- One of two blades on a drone rotor that turns clockwise seen from above. It swings freely on its own screw, opens by spin and folds back for the bag.
- Datum: shaft axis and the motor's top face.
- Pivot: 4.8 mm from the shaft. A boss 3.6 mm wide and 0.6 high stands there. The screw's shoulder, 2.6 mm thick and 3.15 long, bottoms on it; its head is 3.6 wide and 1.1 high.
- The second blade pivots opposite, 9.6 mm away.
- Seen from above, the aircraft's shoulder begins 60.6 mm from the shaft. When folded, another arm lies 5.1 mm above the motor.
- Duty: 0.2 N lift in hover, 0.55 N at peak, up to 13,000 rpm.
- It hits grass, walls and fingers, and is replaced by the user.
- 200,000 a year.

Lift for little power wants the longest blade that fits. The tip reaches 55.4 mm from the pivot, 60.2 from the shaft, just short of the aircraft's shoulder.

The chord is widest around 20 to 29 mm from the pivot, about 13 mm. Pitch falls from 19° at 20 mm to under 10° at 47 mm, because the outer part moves faster. The section is a cambered aerofoil about 1 mm thick, with a round nose and a 0.3 mm trailing edge.

At full speed a blade of about 0.57 g, centred 27 mm from the shaft, pulls 0.00057 × 0.027 × 1361² = 28.5 N. The hub's 2.9 mm web on the 2.6 mm shoulder sees 28.5 / 7.5 = 3.8 MPa. The web leaves 0.25 mm of end play for free swinging. The hub is 5.6 mm wide; a socket below surrounds the boss and a well above sinks the screw head.

PA6 is tough enough to bend in a strike. It is injection moulded from the hub.

CAD program (CadQuery, mm):

```python
"""Blade B. The origin is on the pivot's axis, 4.8 from the shaft, level with the motor's top face; x runs out to the tip, z up.
blade() is drawn for a rotor that turns anticlockwise and is mirrored at the end."""

import math
import cadquery as cq

HUB_D, HUB_H, HUB_BORE, HUB_WELL = 5.6, 4.8, 2.8, (3.9, 1.3)
BLADE_L, BLADE_RAKE = 55.4, 26
BLADE_EDGE = 0.3  # trailing edge
BLADE_CAMBER, BLADE_CREST = 0.045, 0.42  # of the chord
BLADE_PROFILE = [(0.03, 0.5), (0.12, 0.82), (0.35, 1.0), (0.6, 0.95), (0.85, 0.72)]  # shares of the chord and of the thickness, behind a round nose
BLADE_ROWS = [(1.2, 1.5, 3.5, -1.5, 2.5, 1.5), (5, 3.1, 4.1, -3.3, 1.7, 1.3), (11, 4.9, 4.7, -5.8, 0.6, 1.15), (20, 5.1, 4.6, -7.3, 0.3, 1.1), (29, 4.6, 4.0, -7.6, 0.6, 1.0),
              (38, 3.9, 3.6, -6.9, 1.3, 0.95), (47, 2.7, 3.5, -5.1, 2.2, 0.9), (56, 1.3, 3.5, -1.9, 3.0, 0.85)]
PIVOT_BOSS = (3.6, 0.6)  # on the bell, inside the hub


def lathe(corners):
    """A profile (r, z) revolved about the upright through the origin."""
    return cq.Workplane("XZ").polyline(corners).close().revolve(360, (0, 0), (0, 1))


def blade_point(row, along_chord, lift=0.0):
    """A point of a section, lift above its camber line."""
    x, lead_y, lead_z, trail_y, trail_z = row[:5]
    arch = BLADE_CAMBER * (lead_y - trail_y) * along_chord * (1 - along_chord) / (BLADE_CREST * (1 - BLADE_CREST))
    return cq.Vector(x, lead_y + (trail_y - lead_y) * along_chord, lead_z + (trail_z - lead_z) * along_chord + arch + lift)


def blade_section(*row):
    """An aerofoil: both faces leave the nose upright and taper to the trailing edge."""
    thick, sides = row[5], []
    profile = [(0, 0), *((at, share * thick) for at, share in BLADE_PROFILE), (1, BLADE_EDGE)]
    steps = [math.sqrt(at) for at, _ in profile]
    for way in (1, -1):
        points = [blade_point(row, at, way * depth / 2) for at, depth in profile]
        leave = [cq.Vector(0, 0, way * profile[1][1] / 2 / steps[1]), (points[-1] - points[-2]) * (1.1 / (1 - steps[-2]))]
        sides.append(cq.Edge.makeSpline(points, tangents=leave, parameters=steps, scale=False))
    return cq.Wire.assembleEdges([sides[0], cq.Edge.makeLine(sides[0].endPoint(), sides[1].endPoint()), sides[1]])


def blade():
    aerofoil = cq.Workplane(obj=cq.Solid.makeLoft([blade_section(*row) for row in BLADE_ROWS]))
    tip = (
        cq.Workplane("XY")
        .box(8, 16, 8, centered=False)
        .translate((0, -12, -1))
        .rotate((0, 0, 0), (0, 0, 1), -BLADE_RAKE)
        .translate((BLADE_L, BLADE_ROWS[-1][1], 0))
    )
    hub = (
        lathe([(0, 0.15), (HUB_D / 2 - 0.06, 0.15), (HUB_D / 2, HUB_H / 2), (HUB_D / 2 - 0.06, HUB_H), (0, HUB_H)])
        .faces(">Z").edges().fillet(0.3)
    )
    seat, socket = HUB_H - HUB_WELL[1], PIVOT_BOSS[0] / 2 + 0.15
    bore = lathe([(0, -1), (socket, -1), (socket, PIVOT_BOSS[1]), (HUB_BORE / 2, PIVOT_BOSS[1]), (HUB_BORE / 2, seat), (HUB_WELL[0] / 2, seat), (HUB_WELL[0] / 2, HUB_H + 1), (0, HUB_H + 1)])
    return aerofoil.cut(tip).union(hub).cut(bore)


result = blade().mirror("XZ")
```
